Design the post that holds a rotor spindle upright in a concentrator's vacuum chamber. Heights are in mm from the chamber floor; everything is centred on the rotor axis.

- Two sealed 6002 bearings, 32 outside: heights 1 to 10 and 21 to 30.
- Floor: 390 across, with a well 66 across, four M4 threads on a 92 circle, and a 75 × 3 O-ring to seal against it.
- Magnet carrier turning in the well: top at −3.
- Rotor hub turning over the post: foot at height 7, 79 across; inside it 46 across, with its ceiling at 35.5.

Magnets and rotor press the spindle down with 80 + 15 = 95 N. One unbalanced tube pulls sideways at height 52 with 0.0026 × 209² × 0.165 = 19 N.

Spills, at most 0.4 litres from 200 tubes, must stay out of the well, but its air must be pumped out and let back past the bearings. 80 °C, water and ethanol vapour. 300 a year.

Two bearings must line up, and the well below must stay dry yet breathe. I turn the post from aluminium 6061-T6 and bore both bearing seats, 32.02 mm, in one chucking. The lower bearing rests on a shoulder, which takes the 95 N. A groove above the upper bearing takes a circlip. The unbalanced pull turns with the rotor and would make the outer rings creep in these slip fits, so retaining compound holds them.

The tube is 43 mm outside, which leaves 1.5 mm to the turning hub. It rises to 34 mm above the floor, but a spill need not stand that deep to reach the bearings: once it covers the hub's foot at 7 mm, air let back into the chamber pushes it up inside the hub. Round the flange, 0.4 litres stand 400,000 / (π × (195² − 52²)) = 3.6 mm deep, so the foot stays clear.

The flange is 104 mm across and 5 mm thick, 2 mm below the hub's foot. A groove 2.3 mm deep in its underside squeezes the O-ring by 23% and keeps spills from creeping under. A 2 mm spigot centres the post in the well and stays 1 mm above the magnet carrier.

A 2.5 mm hole runs down inside the tube wall, from under the hub to the well, and lets air past the sealed bearings. The post is anodised, with its seats masked.

CAD program (CadQuery, mm):

```python
"""Bearing post. Z points up, and Z = 0 lies 92 mm below the chamber floor."""

import cadquery as cq

FLOOR_Z = 92
WELL_R = 33
WELL_RING = 75
GROOVE = (4, 2.3)
BEARING_Z, BEARING_W, BREATHER_R, BREATHER_D = (93, 113), 9, 18.8, 2.5
HOUSING_R = 32.02 / 2

CLIP_Z = BEARING_Z[1] + BEARING_W
POST_TOP = 126
POST_FILLET = 2
POST_IN = [(16.5, 126), (HOUSING_R, 125.5), (HOUSING_R, BEARING_Z[0]), (13.5, BEARING_Z[0]), (13.5, 90)]

post = (
    cq.Workplane("XZ")
    .moveTo(21, POST_TOP)
    .lineTo(21.5, 125.5)
    .lineTo(21.5, FLOOR_Z + 5 + POST_FILLET)
    .tangentArcPoint((21.5 + POST_FILLET, FLOOR_Z + 5), relative=False)
    .lineTo(52, FLOOR_Z + 5)
    .lineTo(52, FLOOR_Z)
    .lineTo(WELL_R - 0.03, FLOOR_Z)
    .lineTo(WELL_R - 0.03, 90)
    .polyline(POST_IN[::-1], includeCurrent=True)
    .close()
    .revolve(360, (0, 0, 0), (0, 1, 0))
)

# DIN 472 groove
clip_groove = cq.Workplane("XY", origin=(0, 0, CLIP_Z)).circle(16.85).extrude(1.3)

ring_groove = (
    cq.Workplane("XY", origin=(0, 0, FLOOR_Z))
    .circle(WELL_RING / 2 + GROOVE[0])
    .circle(WELL_RING / 2)
    .extrude(GROOVE[1])
)

post_screws = cq.Workplane("XY").polarArray(46, 45, 360, 4).circle(2.25).extrude(POST_TOP + 1)

# the magnet well is pumped dry and vented past the bearings, from under the hub's skirt
breather = cq.Workplane("XY").center(BREATHER_R, 0).circle(BREATHER_D / 2).extrude(POST_TOP + 1)

result = post.cut(clip_groove).cut(ring_groove).cut(post_screws).cut(breather)
```
